An upright air gun's barrel hangs from a vertical profile, 90 mm wide and 30 mm deep. This part joins the two. The barrel's axis lies 85 mm in front of the profile's face. Round the barrel is a guard tube of 73.9 mm outside diameter, which drops in from above until its 80 mm collar rests on this part. A flange over the collar is held down by four M4 screws on a 63 mm square, parallel to the profile's face. M8 screws can come through the profile from behind, 15 mm either side of its centre line. Closing the gun presses down on the flange with about 1,280 N. The tube must stay upright. Meltwater is about, and we build 20 a year.

The closing force acts 85 mm from the profile, so the holder must resist 1,280 x 0.085 = 109 N m. Four M8 screws hold its back, in two rows 30 mm apart. Over a height of 55 mm the upper pair lies 42.5 mm above the lower edge, on which the holder tips, and each of these screws takes about 1.2 kN. That is light for an M8 in an aluminium thread 21.5 mm deep.

The same 55 mm guide the tube in a 74 mm bore with 0.1 mm of play, which keeps it upright. The collar rests on the top face, with the four M4 threads outside it.

Round the bore the block is 126 mm in diameter, which leaves 26 mm of wall. Its rear corners are cut off at 45 degrees, so that the back is 90 mm wide like the profile. It is milled from 6061 block, with bore and top face cut from the same side so that they are square to each other. The back is then tapped in a jig.

CAD program (CadQuery, mm):

```python
"""Barrel holder."""

import cadquery as cq

CELL = 30
GUN_Y = -85
RING_BOLTS = 63
HOLDER_W, HOLDER_H, HOLDER_BOLTS = 126, 55, (CELL, 30)
GUARD_D = 74
METRIC = {4: (0.7, 3.3), 8: (1.25, 6.8)}  # pitch, core hole


def tapped(body, m, plane, spacing, depth):
    """Four blind tapped holes in a rectangle, with the core drilled three pitches deeper; a negative depth cuts against the plane's normal."""
    pitch, core = METRIC[m]
    drilled = depth + 3 * pitch * (1 if depth > 0 else -1)
    return (
        body.copyWorkplane(plane)
        .rarray(*spacing, 2, 2)
        .circle(m / 2)
        .cutBlind(depth)
        .copyWorkplane(plane)
        .rarray(*spacing, 2, 2)
        .circle(core / 2)
        .cutBlind(drilled)
    )


half = HOLDER_W / 2
flat = 3 * CELL / 2
bevel = half - flat

ring_face = cq.Workplane("XY", origin=(0, GUN_Y, 0))
mount_face = cq.Workplane("XZ", origin=(0, 0, -HOLDER_H / 2))

part = (
    cq.Workplane("XY")
    .moveTo(-half, GUN_Y)
    .lineTo(-half, -bevel)
    .lineTo(-flat, 0)
    .lineTo(flat, 0)
    .lineTo(half, -bevel)
    .lineTo(half, GUN_Y)
    .threePointArc((0, GUN_Y - half), (-half, GUN_Y))
    .close()
    .extrude(-HOLDER_H)
    .copyWorkplane(ring_face)
    .cskHole(GUARD_D, GUARD_D + 2, 90)
)
part = tapped(part, 4, ring_face, (RING_BOLTS, RING_BOLTS), -10)
part = tapped(part, 8, mount_face, HOLDER_BOLTS, 21.5)

result = part
```
